This shaft turns the driven drum of a chip conveyor at about 17 rpm, 25 a year, among aluminium chips and oil. From the drum's middle, two 8 mm drum discs are welded to it at 117 each side, and two flanged ball bearings with 20 mm bores and set screws sit at 160 each side, their inner rings ending at 179; a worm gear with a 20 mm hollow shaft and a 6 mm keyway spans 182 to 252 on one side. The gear gives 34 N m, 50 at its peak, and the belt pulls the drum with up to 1.5 kN.

Bearings and gear have the same 20 bore, so both ends are 20. The middle is 25 thick from -130 to 130, which ends 5 short of the cheeks that carry the bearings. No shoulder touches a bearing: the bearings' set screws hold the shaft endways. It runs from -180, just past the far bearing's ring, to 252, flush with the gear, which makes 432.

I take S235 because the discs are welded on and the torque is low. Torsion at the keyway, on a core of 16.5, is 16 × 34,000 / (π × 16.5³) = 39 MPa, or 57 at the peak. The belt bends it with 750 N on 43 between disc and bearing, which would be about 41 MPa in a plain 20 shaft. This reverses with every turn, a swing of 82 MPa at the discs' welds; a fillet weld bears about 80 for two million turns, some 2,000 hours here, and only under 60 for good. So at full belt pull a plain 20 shaft can crack there. That is why the middle is 25 thick, with a radius of 2 at the steps down to its 20 ends: that leaves 21 MPa at the welds, a swing of 42, and 29 MPa at the steps.

I ask the discs' designer to bore them 25.2 instead of 20.2. The tail drum has the same discs, so I ask for the same 25 middle on its shaft.

The 25 bar is sawn, turned down to 20 at its ends and ground there, and only the keyway is milled: 6 wide, 40 long and 3.5 deep, centred in the gear at 217. The key presses on its side with 3,400 N over 34 by 3.5, about 29 MPa.

The part in CadQuery (millimetres):

```python
"""Head shaft."""

import cadquery as cq


def mid(span):
    return (span[0] + span[1]) / 2


DRUM_SHAFT = 20
GEAR_Y = (182, 252)
DRUM_KEY = (6, 40)
SHAFT_END, KEY_FLOOR = 180, DRUM_SHAFT / 2 - 3.5
MIDDLE, MIDDLE_END, STEP_RADIUS = 25, 130, 2  # thicker where the discs are welded on


shaft = (
    cq.Workplane("XZ", origin=(0, -SHAFT_END, 0))
    .circle(DRUM_SHAFT / 2)
    .extrude(-(SHAFT_END + GEAR_Y[1]))
)
middle = cq.Workplane("XZ").circle(MIDDLE / 2).extrude(MIDDLE_END, both=True)
shaft = (
    shaft.union(middle)
    .edges("%CIRCLE")
    .filter(lambda e: e.radius() < MIDDLE / 2 - 1 and abs(e.Center().y) < MIDDLE_END + 1)
    .fillet(STEP_RADIUS)  # the roots of both steps
)

# keyway to DIN 6885
keyway = (
    cq.Workplane("XY", origin=(0, mid(GEAR_Y), KEY_FLOOR))
    .slot2D(DRUM_KEY[1], DRUM_KEY[0], 90)
    .extrude(DRUM_KEY[0])
)

result = shaft.cut(keyway)
```
